Oil at 5 L/min and up to 55 bar has to pass from a gear pump to a valve manifold, both mounted on the lid of a band saw's oil tank. From the middle of the lid's top face, the line's seat in the pump's coupling is at x = 160, y = 46, z = 70 mm and faces −y, and its seat in the manifold's coupling is at x = 105, y = −110, z = 14 and faces +x; both are cutting-ring couplings for 10 mm tube, and each covers 14 mm from the seat. Two hoses leave the same side of the manifold along x, one of 11 mm at y = −76, z = 46 and one of 13 mm at y = −134, z = 27; the yearly need is 150.

Both ends are fixed and at right angles to each other, at different heights, so two 90° bends are enough. The pipe runs 156 mm forward from the pump, drops 56 mm and turns 55 mm into the manifold. On its way it passes 13 mm above the one hose and drops 12 mm beside the other.

I use steel hydraulic tube of 10 x 1.5 mm, bent cold and zinc-plated. At 55 bar the wall sees 5.5 x 10 / (2 x 1.5) = 18 N/mm². The 7 mm bore carries 5 L/min at 83,300 / 38.5 = 2,160 mm/s, or about 2.2 m/s.

Both bends have a radius of 20 mm, which leaves 16 mm of straight tube between them; at 30 mm they would run into each other. The shorter end keeps 35 mm straight, so the coupling's 14 mm grip round tube and not the start of a bend.

CAD program (CadQuery, mm):

```python
"""Pressure pipe."""

import cadquery as cq

PUMP_AT, PUMP_HEIGHT, BELL_L, PUMP_HALF, PUMP_PORT = (35, 90), 80, 85, 34, (-10, 40)  # the motor's flange; the ports from the pump's axis and face
MANIFOLD_AT = (-25, -110)
SUCTION_AT = (PUMP_AT[0] + BELL_L + PUMP_PORT[1], PUMP_AT[1] + PUMP_HALF + 20)
PIPE_D = 10
PIPE_WALL = 1.5
PIPE_BEND = 20
PIPE_SEAT = 10
MANIFOLD_L = 240
P_WAY = (0, 14)

PRESSURE_PIPE = [(SUCTION_AT[0], PUMP_AT[1] - PUMP_HALF - PIPE_SEAT, PUMP_HEIGHT + PUMP_PORT[0]), (SUCTION_AT[0], MANIFOLD_AT[1], PUMP_HEIGHT + PUMP_PORT[0]),
                 (SUCTION_AT[0], MANIFOLD_AT[1], P_WAY[1]), (MANIFOLD_AT[0] + MANIFOLD_L / 2 + PIPE_SEAT, MANIFOLD_AT[1], P_WAY[1])]

path = cq.Wire.makePolygon([cq.Vector(*p) for p in PRESSURE_PIPE]).fillet(PIPE_BEND)

pipe = (
    cq.Workplane("XZ", origin=PRESSURE_PIPE[0])
    .circle(PIPE_D / 2)
    .circle(PIPE_D / 2 - PIPE_WALL)
    .sweep(cq.Workplane(obj=path))
)

result = pipe
```
